Sliding inside a chuck body, this piece turns axial pull into the radial motion of three jaws. Datum: spindle axis and the front stop face.
- Bore 134 mm, 54 mm between stops; travel 16. The rear stop lies outside radius 53.
- Jaw wedges at 120°: 32 wide, 11.96 thick, inner face at radius 35 at the datum, leaning outward 13° to the rear; web 16 wide with R2 roots.
- Pull 34.7 kN from a bolted ring, 111.6 diameter, 14.5 thick, seated 23 behind the datum: six M8 x 20 on 92, 20° either side of the midlines between jaws, 14 of each beyond the ring. Push: half.
- A nut's 65.6 collar stands 14 ahead of that seat.
- Six M12 bolts pass on 133.4, 15° either side of the midlines.
- A fixed 55.8 sleeve ends 8 behind the datum; keep chips out around it. Room ahead: radius 32, 12 deep.
- Greased; 2,400 a year.

Each wedge is pulled with about 37 kN over a small area, so the grooves are case-hardened 20MnCr5, ground.

Length is 54 − 16 = 38 mm, so both stops set the stroke. The outside is 133.96 mm, which leaves the groove lips about 13.6 mm thick at their rear ends. Six 18 mm flutes let the mounting bolts pass.

Three T-grooves lean at 13°, 12 mm deep and 32.5 mm wide, with a 20 mm throat that clears the web's roots. A 12.5 mm hole along each side rounds the roots of lip and floor. The grooves run right through, so they can be milled on a tilted indexing fixture, and lead-ins on the lips help the wedges enter.

The 66 mm recess for the nut's collar leaves about 4 mm under the groove floors at the thinnest point. That is a limit on pushing force.

A shield 11 mm long, bored 56.5 mm, still overlaps the sleeve by 3 mm at full travel.

CAD program (CadQuery, mm):

```python
"""Wedge plunger. Origin: the middle of the front face."""

from math import cos, radians, sin, tan
import cadquery as cq

STROKE = 16
WEDGE_ANGLE = 13
SLOPE = tan(radians(WEDGE_ANGLE))
JAW_ANGLES = (0, 120, 240)
SECTOR_ANGLES = (60, 180, 300)
PLAY = 0.04
EDGE = 0.5
SHOULDER_R = 1
PITCH = {5: 0.8, 6: 1, 8: 1.25, 10: 1.5, 12: 1.75}
TAP_DRILL = {5: 4.2, 6: 5, 8: 6.8, 10: 8.5, 12: 10.2}
BODY_L = 91
RECESS_DEPTH = 5
RECESS_Z = RECESS_DEPTH - BODY_L
BORE_D = 134
BORE_Z = -32
BOLT_ANGLES = [a + side for a in SECTOR_ANGLES for side in (-15, 15)]
WEDGE_X = 35
WEDGE_W = 32
WEDGE_T = 12
LEAD_IN = 1.5
WEB_W = 16
HOOK_R = 2
PLUNGER_L, PLUNGER_CHAMFER, GROOVE_SIDE_PLAY = BORE_Z - RECESS_Z - STROKE, 1, 0.5
PLUNGER_BORE, SHIELD_D, SHIELD_L = 56.5, 63, 11  # the shield stays over the fixed sleeve
THROAT_W = WEB_W + 2 * HOOK_R
LIP_RELIEF_D, LIP_RELIEF_Y, LIP_RELIEF_L = 12.5, 17.5, 27.5
SEAT_D, SEAT_Z, GAP_W, FLUTE_D, FLUTE_CIRCLE = 112, -23, 44, 18, 138
RING_CIRCLE = 92
RING_M = 8
RING_TAP = 16
RING_ANGLES = [a + side for a in SECTOR_ANGLES for side in (-20, 20)]
COLLAR_D = 66
COLLAR_DEPTH = 14.5


def on_circle(d, angles):
    return [(d / 2 * cos(radians(a)), d / 2 * sin(radians(a))) for a in angles]


def wedge_x(z, over_floor):
    """Where a face that lies so far over the floor of the wedge groove crosses the level z.

    Here z is BORE_Z at the front face, not 0.
    """
    return WEDGE_X + (BORE_Z - z) * SLOPE + over_floor / cos(radians(WEDGE_ANGLE))


def core_depth(m, depth):
    return depth + 2 * PITCH[m]


def tapped_holes(body, plane, points, m, depth):
    return (
        body.copyWorkplane(cq.Workplane(plane))
        .pushPoints(points)
        .hole(TAP_DRILL[m], core_depth(m, depth))
        .pushPoints(points)
        .cskHole(m, m + EDGE, 90, depth)
    )


def v_groove(length, depth):
    """Along Y, with round ends."""
    end = (
        cq.Workplane("XZ", origin=(0, length / 2, 0))
        .polyline([(0, -depth), (depth, 0), (0, depth)])
        .close()
        .revolve(180, (0, 0, 0), (0, 1, 0))
    )
    return (
        cq.Workplane("XZ")
        .polygon(4, 2 * depth)
        .extrude(length / 2, both=True)
        .union(end)
        .union(end.rotate((0, 0, 0), (0, 0, 1), 180))
    )


GROOVE = cq.Plane(origin=(WEDGE_X, 0, 0), xDir=(0, -1, 0), normal=(-SLOPE, 0, 1))

rim, floor = (BORE_D - PLAY) / 2, SEAT_Z + COLLAR_DEPTH
plunger = (
    cq.Workplane("XZ")
    .moveTo(rim - PLUNGER_CHAMFER, -PLUNGER_L)
    .lineTo(rim, -PLUNGER_L + PLUNGER_CHAMFER)
    .lineTo(rim, -PLUNGER_CHAMFER)
    .lineTo(rim - PLUNGER_CHAMFER, 0)
    .lineTo(SHIELD_D / 2 + SHOULDER_R, 0)
    .tangentArcPoint((-SHOULDER_R, SHOULDER_R))
    .lineTo(SHIELD_D / 2, SHIELD_L - EDGE)
    .lineTo(SHIELD_D / 2 - EDGE, SHIELD_L)
    .lineTo(PLUNGER_BORE / 2 + EDGE, SHIELD_L)
    .lineTo(PLUNGER_BORE / 2, SHIELD_L - EDGE)
    .lineTo(PLUNGER_BORE / 2, floor)
    .lineTo(COLLAR_D / 2 - SHOULDER_R, floor)
    .tangentArcPoint((SHOULDER_R, -SHOULDER_R))
    .lineTo(COLLAR_D / 2, SEAT_Z + SHOULDER_R)
    .lineTo(COLLAR_D / 2 + SHOULDER_R, SEAT_Z)
    .lineTo(SEAT_D / 2, SEAT_Z)
    .lineTo(SEAT_D / 2, -PLUNGER_L)
    .close()
    .revolve(360, (0, 0, 0), (0, 1, 0))
)

# inclined T-grooves, with a lead-in on their lips
# holes along the grooves give the lips and the floors round roots
lip_reliefs = (
    cq.Workplane(GROOVE)
    .workplane(offset=EDGE)
    .pushPoints([(y, WEDGE_T / 2) for y in (-LIP_RELIEF_Y, LIP_RELIEF_Y)])
    .circle(LIP_RELIEF_D / 2)
    .extrude(-LIP_RELIEF_L)
)
t_groove = (
    cq.Workplane(GROOVE)
    .rect(WEDGE_W + GROOVE_SIDE_PLAY, WEDGE_T, centered=(True, False))
    .extrude(2 * PLUNGER_L, both=True)
    .moveTo(0, WEDGE_T)
    .rect(THROAT_W, BORE_D / 2 - WEDGE_T, centered=(True, False))
    .extrude(2 * PLUNGER_L, both=True)
)
lead_in = v_groove(2 * LIP_RELIEF_Y, LEAD_IN).translate((wedge_x(BORE_Z, WEDGE_T), 0, 0))

# the skirt is open behind the grooves, and flutes clear the mounting bolts
gap = (
    cq.Workplane("XY", origin=(SEAT_D / 2, 0, SEAT_Z))
    .rect(GAP_W, GAP_W)
    .extrude(-PLUNGER_L)
)
for angle in JAW_ANGLES:
    for tool in (lip_reliefs, t_groove, lead_in, gap):
        plunger = plunger.cut(tool.rotate((0, 0, 0), (0, 0, 1), angle))
plunger = (
    plunger.copyWorkplane(cq.Workplane("XY", origin=(0, 0, SHIELD_L)))
    .pushPoints(on_circle(FLUTE_CIRCLE, BOLT_ANGLES))
    .hole(FLUTE_D)
)

seat = cq.Plane(origin=(0, 0, SEAT_Z), xDir=(1, 0, 0), normal=(0, 0, -1))
plunger = tapped_holes(plunger, seat, on_circle(RING_CIRCLE, RING_ANGLES), RING_M, RING_TAP)

result = plunger
```
